Six guitar strings need a fixed end at the top of the neck that spaces them, sets their height and lets them slide while tuning.

Datum: the neck's glue face, the fingerboard's end face and the centreline. The neck is 42 mm wide here. The board is 6 mm high at its centre, with a 350 mm radius, and its frets stand 1.2 mm above it. Behind the board's end there are 4.2 mm of free length before a cover begins.

String centres are 7 mm apart, the outer ones at 17.5 mm from the centreline. Gauges from treble to bass: 0.36, 0.46, 0.66, 1.12, 1.42 and 1.73 mm. Each string's underside runs 0.3 mm above the fret line at the board's end face, then falls away at 8 to 9.4 degrees, depending on how far off its tuner is. The tightest pulls 155 N, falls at 9.3 degrees and so presses down with 25 N.

1,500 a year, ready to fit without filing.

To save the filing, the grooves have to come finished out of a tool. That points to injection moulding, in unfilled PA6, on which steel strings slide easily.

The block is 42 mm wide and 4 mm thick at its foot, with 0.6 degrees of draft. Its top follows the board's radius and falls from 2.3 mm above the board in front to 1.6 mm behind.

Each groove has a round floor 0.1 mm wider than its string, so the string is centred without being pinched. The flanks open upward, which lets the string drop in and the tool come out. The floors slope at 10 degrees, slightly steeper than the strings, so each string bends at the front edge and its free length starts there. Grooves are about 0.8 mm deep, which leaves the thickest string half proud.

CAD program (OpenSCAD, mm):

```openscad
// Nut. The neck's glue face is at z = 2 and the fingerboard's end face at y = 0;
// +y runs toward the headstock, +x toward the treble side.

$fn = 96;

GAUGES = [0.36, 0.46, 0.66, 1.12, 1.42, 1.73]; // 0.014 to 0.068 inch, treble first
NUT_X = [for (i = [0:5]) (2.5 - i) * 7];
NUT_W = 42;
GLUE_Z = 2;
BOARD_T = 6;
BOARD_R = 350;
HEAD_ANGLE = 10;
FRET_H = 1.2;
NUT_T = 4;
NUT_CLEAR = 0.3;
NUT_PLAY = 0.1;

blank_h = 10;
taper = 0.6;
flank = 20;

function board_z(x) = GLUE_Z + BOARD_T - BOARD_R + sqrt(pow(BOARD_R, 2) - pow(x, 2));

// Underside of a string at the nut.
function nut_z(x) = board_z(x) + FRET_H + NUT_CLEAR;

// A section (y, height above the board) swept across the board's radius.
module over_board(points) {
    axis_z = GLUE_Z + BOARD_T - BOARD_R;
    translate([0, 0, axis_z])
        rotate([-90, 0, 0])
            rotate([0, 0, -90 - 6])
                rotate_extrude(angle = 12, $fn = 1440)
                    polygon([for (p = points) [BOARD_R + p[1], p[0]]]);
}

module blank() {
    inset = blank_h * tan(taper);
    translate([0, NUT_T / 2, GLUE_Z])
        linear_extrude(blank_h, scale = [1 - 2 * inset / NUT_W, 1 - 2 * inset / NUT_T])
            square([NUT_W, NUT_T], center = true);
}

// a round floor to the string's gauge, with open flanks
module slot(r) {
    steps = 40;
    top_x = r * cos(flank) + 3 * sin(flank);
    top_y = -r * sin(flank) + 3 * cos(flank);
    rotate([90 - HEAD_ANGLE, 0, 0])
        linear_extrude(4 * NUT_T, center = true)
            polygon(concat(
                [for (i = [0:steps])
                    let (a = 180 + flank + i * (180 - 2 * flank) / steps)
                    r * [cos(a), sin(a)]],
                [[top_x, top_y], [-top_x, top_y]]
            ));
}

difference() {
    blank();

    // the top falls toward the headstock
    over_board([[-1, 2.5], [NUT_T + 1, 1.4], [NUT_T + 1, 8], [-1, 8]]);

    for (i = [0:len(GAUGES) - 1]) {
        x = NUT_X[i];
        r = (GAUGES[i] + NUT_PLAY) / 2;
        translate([x, 0, nut_z(x) + r])
            slot(r);
    }
}
```
